We need a holder for a cable bundle in the shoulder of a robot arm, used in two places on each arm, so 500 a year.

Both places offer a flat face with one M5 thread; an M5 × 10 cap screw with an 8.5 mm head is to be used. Measure from the screw's axis on that face. The bundle is up to 22 mm across and runs parallel to the face, with its centre 39 mm above it. In one place the centre passes 25 mm to the side of the screw, in the other a slimmer bundle passes at 23 mm. A cable tie should grip it 16 to 17 mm along from the screw, on either side as the fitter prefers.

The bundle twists and jerks as the arm moves. Allow 50 N in any direction. One place lies under a cover, the other is open to oil and coolant mist.

One screw and one bundle parallel to the face suggest an angle with a T-shaped head. It is laser-cut from 3 mm S355, rounded on its cut edges, bent once and zinc-plated.

The leg's outer face stands 14 mm from the screw, so a 22 mm bundle centred at 25 mm just lies against it. The leg is 44 mm high and 20 mm wide. Its cross bar is 46 mm long and 10 mm high, centred at 39 mm, which leaves a 13 mm arm on each side. On a straight arm, the leg would stop a tie sliding inward, but nothing except friction would stop it sliding outward, and a 50 N jerk along the bundle can pull an oily tie off. So each arm has a notch in its upper and its lower edge, 5.5 mm wide and 1.5 mm deep, centred 16.5 mm from the screw. A 4.8 mm tie has 0.7 mm of play there, which keeps its middle between 16.1 and 16.9 mm. The bundle and the tie also rub on the cut edges, which the laser leaves sharp: all of them, the notches' too, are rounded by 0.3 mm while the blank is flat. The model shows them square.

The bend has an inside radius of 3 mm and begins 8 mm from the screw's axis, so the 8.5 mm head rests on flat metal. The hole is 5.5 mm.

A 50 N pull at 39 mm gives about 2 N m at the foot. On a 20 × 3 mm section that is 65 MPa.

CAD program (CadQuery, mm):

```python
"""Short tie bracket."""

import cadquery as cq

CLEARANCE = {5: 5.5}  # ISO 273
TIE_T, TIE_WIDTH, TIE_FOOT = 3, 20, (-8, 14)
TIE_HEAD = (46, 10)  # the cross bar that the ties go round
TIE_NOTCH = (16.5, 5.5, 1.5)  # in both edges of each arm, for a 4.8 tie: distance from the middle, width and depth

height = 44
back, end = TIE_FOOT
bend = 2 * TIE_T  # outside radius

# all cut edges are rounded by 0.3 before bending and plating; that is not drawn
strip = (
    cq.Workplane("XZ")
    .moveTo(back, 0)
    .lineTo(end - bend, 0)
    .tangentArcPoint((end, bend), relative=False)
    .lineTo(end, height)
    .lineTo(end - TIE_T, height)
    .lineTo(end - TIE_T, bend)
    .tangentArcPoint((end - bend, TIE_T), relative=False)
    .lineTo(back, TIE_T)
    .close()
    .extrude(TIE_WIDTH / 2, both=True)
)

head_face = cq.Workplane("YZ", origin=(end, 0, height - TIE_HEAD[1] / 2))
head = head_face.rect(*TIE_HEAD).extrude(-TIE_T).edges("|X").fillet(2)
notches = (
    cq.Workplane("YZ", origin=(end, 0, height - TIE_HEAD[1] / 2))
    .rarray(2 * TIE_NOTCH[0], TIE_HEAD[1], 2, 2)
    .rect(TIE_NOTCH[1], 2 * TIE_NOTCH[2])
    .extrude(-TIE_T)
)

tie_hole = cq.Workplane("XY").circle(CLEARANCE[5] / 2).extrude(TIE_T)

bracket = strip.union(head).cut(notches).cut(tie_hole)

result = bracket
```
